Pupils see a small robot's lamps through its upper housing, and grip it there. The origin is the sphere's centre: x rearward, y across, z up, mm.

- Outside: radius 16.75, above a seam at z −0.5.
- Base: 1.1 wall with the same plan, including wheel housings of radius 9.2 about (5.4, ±6.7). It has a rebate 0.6 wide and 0.6 deep inside the seam. Three openings have their top edge at z −8.1: one in front, and one in each housing at ±40° from the rear. The inner wall tapers 2.5°.
- Four oval sensor frames, 4.9 × 10.1, cross the seam at ±26° and ±151° from the rear, centred at z −2.8.
- Button: 6.2 diameter, on the −y side at z 6.2.
- Loudspeaker: 8 diameter, behind the +y side at x 0.6, z 3.5.
- A spring presses the rear upper surface with 1.3 N.
- It must survive classroom drops and open only with a tool.
- Yearly need: 30,000.

It has to be clear, tough and springy enough to clip on, which points to polycarbonate, moulded in a polished tool. The wall is 1.1 mm, to match the base, but 0.95 mm where the wheel housings slope into the sphere.

A 0.5 mm lip below the seam enters the base's rebate with 0.1 mm of clearance and centres the two halves. Three hooks, 3.2 mm wide, reach down to the base's openings. Each barb must spring in 0.4 mm. With 7.2 mm of free length and a 1.5 mm root, the strain is 1.5 × 1.5 × 0.4 / 7.2² = 1.7 %. Their ledges are flat, so the dome stays on until a pin pushes the hooks back through those openings. Each hook's outer face is stretched as the barb springs in, and polycarbonate would crack from a sharp corner under the lip, which the 1.7 % leaves out. So the face meets the lip's underside in a 0.3 mm radius. At a fifth of the root's thickness, this raises the strain about 1.5 times, to 2.6 %; polycarbonate takes about 4 % for the few times that a dome is clipped on. The radius alone would clear the inner edge of the base's rebate by only 0.02 mm, so the base's designer is asked for a 0.3 mm chamfer on that edge beside each hook, which gives back the 0.1 mm.

The button's hole is 6.4 mm, inside a ring that stands 0.3 mm proud. Three slots of 4.4 × 1 mm let the sound out. The sensor openings have 0.1 mm of clearance all round and are open at the seam, so the frames drop in before the dome closes. Raised collars surround the front pair.

CAD program (FreeCAD, mm):

```python
"""Dome."""

import math

import FreeCAD as App
import Part
from FreeCAD import Vector

GAP = 0.1  # clearance to the parts that fit the dome
LEAST_DRAFT = 0.6
BODY_D, BODY_H = 33.5, 33
DOME_R = BODY_D / 2
SHELL_WALL, LIP_H = 1.1, 0.5
SEAM_Z = -0.5
BASE_DRAFT = 2.5
LOBE_AT, LOBE_R, LOBE_ANGLE = 8.6, 9.2, 51  # wheel housings at the rear corners
FLARE_IN, FLARE_H = 2.2, 4.4
HOOK_W, HOOK_T, HOOK_Z, HOOK_BARB, HOOK_TIP = 3.2, 1.5, -8.2, 0.4, 1.5  # three hooks hold the dome; a pin through the base's windows frees them
HOOK_ANGLE = 40  # of the rear pair, in the wheel housings
HOOK_ROOT_R = 0.3  # under the lip, where a hook's outer face is stretched; the base's rebate needs a chamfer beside it
EYE_ANGLES = (151, 209, 26, -26)
BEZEL_Z, BEZEL_W, BEZEL_H, BEZEL_R = -2.8, 4.9, 10.1, 16.8
COLLAR_W = 1.2
BUTTON_Z = 6.2
BUTTON_D = 6.2
BUTTON_RING_D = 8.8
BUTTON_PROUD = 0.3
DECK_R = 14
MAIN_BOARD_Z = 8
SPEAKER_X = 0.6
SPEAKER_Y = 11
SPEAKER_Z = 3.5
SOUND_SLOT, SOUND_PITCH = (4.4, 1), 2.2
ORIGIN, UP = Vector(0, 0, 0), Vector(0, 0, 1)


def slope(degrees):
    return math.tan(math.radians(degrees))


def turned(points, round_at=None, radius=0):
    """A body of revolution about z through (r, z) points; the corner at round_at is rounded."""
    corners = [Vector(r, 0, z) for r, z in points]
    stops = []  # the points where the outline enters, rounds and leaves each corner
    for i, corner in enumerate(corners):
        if points[i] != round_at:
            stops.append([corner])
            continue
        before = (corners[i - 1] - corner).normalize()
        after = (corners[(i + 1) % len(corners)] - corner).normalize()
        half = before.getAngle(after) / 2
        reach = radius / math.tan(half)
        middle = corner + (before + after).normalize() * (radius / math.sin(half) - radius)
        stops.append([corner + before * reach, middle, corner + after * reach])
    edges = []
    for i, stop in enumerate(stops):
        edges.append(Part.LineSegment(stops[i - 1][-1], stop[0]).toShape())
        if len(stop) == 3:
            edges.append(Part.Arc(*stop).toShape())
    section = Part.Face(Part.Wire(edges))
    return section.revolve(ORIGIN, UP, 360)


def radial(angle, r, z):
    """Placement that faces outward from the dome robot's axis; its y is up."""
    a = math.radians(angle)
    outward = Vector(math.cos(a), math.sin(a), 0)
    return App.Placement(outward * r + UP * z, App.Rotation(Vector(-math.sin(a), math.cos(a), 0), UP, outward, "ZXY"))


def lobes():
    return [Vector(LOBE_AT * math.cos(math.radians(a)), LOBE_AT * math.sin(math.radians(a)), 0) for a in (LOBE_ANGLE, -LOBE_ANGLE)]


def seam_plan(inset):
    """The seam's outline as a plate that hangs LIP_H below the seam."""
    low = UP * (SEAM_Z - LIP_H)
    plan = Part.makeCylinder(DOME_R - inset, LIP_H, low)
    for lobe in lobes():
        plan = plan.fuse(Part.makeCylinder(LOBE_R - inset, LIP_H, lobe + low))
    return plan.removeSplitter()


def dome_body(inset=0):
    """The dome's outside; with inset, its inside."""
    r = LOBE_R - inset - 0.05
    ball_r = DOME_R - inset
    body = Part.makeSphere(ball_r, ORIGIN, UP, math.degrees(math.asin(SEAM_Z / ball_r)), 90, 360)
    body.rotate(ORIGIN, UP, 90)
    housing = turned([(0, SEAM_Z), (r, SEAM_Z), (r - 0.02, SEAM_Z + 0.6), (r - FLARE_IN, SEAM_Z + FLARE_H), (0, SEAM_Z + FLARE_H)])
    for lobe in lobes():
        body = body.fuse(housing.translated(lobe))
    return body.removeSplitter()


def slot(length, width):
    """Slot face in XY, centred, along x."""
    a, r = (length - width) / 2, width / 2
    return Part.Face(Part.Wire([
        Part.LineSegment(Vector(-a, -r, 0), Vector(a, -r, 0)).toShape(),
        Part.Arc(Vector(a, -r, 0), Vector(a + r, 0, 0), Vector(a, r, 0)).toShape(),
        Part.LineSegment(Vector(a, r, 0), Vector(-a, r, 0)).toShape(),
        Part.Arc(Vector(-a, r, 0), Vector(-a - r, 0, 0), Vector(-a, -r, 0)).toShape(),
    ]))


def eye_block(angle, r, more, length):
    """A bezel's outline, grown by more, extruded outward from radius r."""
    outline = slot(BEZEL_H + 2 * more, BEZEL_W + 2 * more)
    outline.rotate(ORIGIN, UP, 90)
    return outline.extrude(UP * length).transformed(radial(angle, r, BEZEL_Z).toMatrix())


def eye_openings():
    """The four bezels sit in the seam, about a quarter in the dome and the rest in the base."""
    return [eye_block(a, DECK_R, GAP, BEZEL_R - DECK_R + 1.5) for a in EYE_ANGLES]


def button_room(d, outer, inner):
    """What lies within a circle about the button's axis, between two spheres."""
    room = Part.makeCylinder(d / 2, BODY_D, Vector(0, 0, BUTTON_Z), Vector(0, -1, 0))
    return room.common(Part.makeSphere(outer)).cut(Part.makeSphere(inner))


def sound_slots(length):
    slots = []
    for i in (-1, 0, 1):
        place = App.Placement(Vector(SPEAKER_X, SPEAKER_Y, SPEAKER_Z + i * SOUND_PITCH), App.Rotation(Vector(1, 0, 0), -90))
        slots.append(slot(*SOUND_SLOT).extrude(UP * length).transformed(place.toMatrix()))
    return slots


def hook_stations():
    """For each hook: the axis of its wall, turned so that x points at the hook, and that wall's inner radius at the seam."""
    rear = [(App.Placement(lobe, App.Rotation(UP, math.copysign(HOOK_ANGLE, lobe.y))), LOBE_R - SHELL_WALL) for lobe in lobes()]
    return [(App.Placement(ORIGIN, App.Rotation(UP, 180)), DOME_R - SHELL_WALL), *rear]


def hook_face(wall, z):
    """The radius of a hook's outer face, which follows the base's wall."""
    return wall - GAP - (SEAM_Z - z) * slope(BASE_DRAFT)


def hook(wall):
    back, ledge, root, tip = wall - HOOK_T, hook_face(wall, HOOK_Z), SEAM_Z - LIP_H, HOOK_Z - HOOK_TIP
    barb, high = ledge + GAP + HOOK_BARB, MAIN_BOARD_Z - tip
    tongue = turned([(back, tip), (hook_face(wall, tip), tip), (barb, HOOK_Z - 0.3), (barb, HOOK_Z), (ledge, HOOK_Z), (hook_face(wall, root), root), (wall + 0.3, root),
                     (wall + 0.3, tip + high), (back - high * slope(LEAST_DRAFT), tip + high)], (hook_face(wall, root), root), HOOK_ROOT_R)
    tongue.rotate(ORIGIN, UP, 180)  # keeps the seam of the revolved faces off the hook
    outlines = []
    for z, more in ((tip, 0), (tip + high, high * slope(LEAST_DRAFT))):
        x1, x2, y = wall / 2 - more, wall * 1.5 + more, HOOK_W / 2 + more
        outlines.append(Part.makePolygon([Vector(x1, -y, z), Vector(x2, -y, z), Vector(x2, y, z), Vector(x1, y, z), Vector(x1, -y, z)]))
    return tongue.common(Part.makeLoft(outlines, True, True))


def hooks():
    # their roots run out in the dome's wall
    room = dome_body(SHELL_WALL / 2).fuse(Part.makeCylinder(BODY_D, BODY_H, Vector(0, 0, SEAM_Z - BODY_H)))
    return [hook(wall).transformed(place.toMatrix()).common(room) for place, wall in hook_stations()]


dome = dome_body()
above_seam = Part.makeBox(2 * BODY_D, 2 * BODY_D, BODY_D, Vector(-BODY_D, -BODY_D, SEAM_Z))
for angle in EYE_ANGLES[:2]:  # collars round the front bezels
    collar = eye_block(angle, DOME_R - SHELL_WALL, COLLAR_W, SHELL_WALL - 0.05)
    dome = dome.fuse(collar.common(above_seam))
dome = dome.fuse(button_room(BUTTON_RING_D, DOME_R + BUTTON_PROUD, DOME_R - 0.5)).removeSplitter()
dome = dome.cut(dome_body(SHELL_WALL))

# the lip that centres it on the base
lip = seam_plan((SHELL_WALL + GAP) / 2).cut(seam_plan(SHELL_WALL - 0.02))
dome = dome.fuse(lip).removeSplitter()
for tongue in hooks():
    dome = dome.fuse(tongue)
dome = dome.removeSplitter()

for opening in eye_openings():
    dome = dome.cut(opening)
dome = dome.cut(Part.makeCylinder(BUTTON_D / 2 + GAP, DOME_R, Vector(0, -DOME_R / 2, BUTTON_Z), Vector(0, -1, 0)))
for opening in sound_slots(DOME_R):
    dome = dome.cut(opening)

result = dome.removeSplitter()
Part.show(result)
```
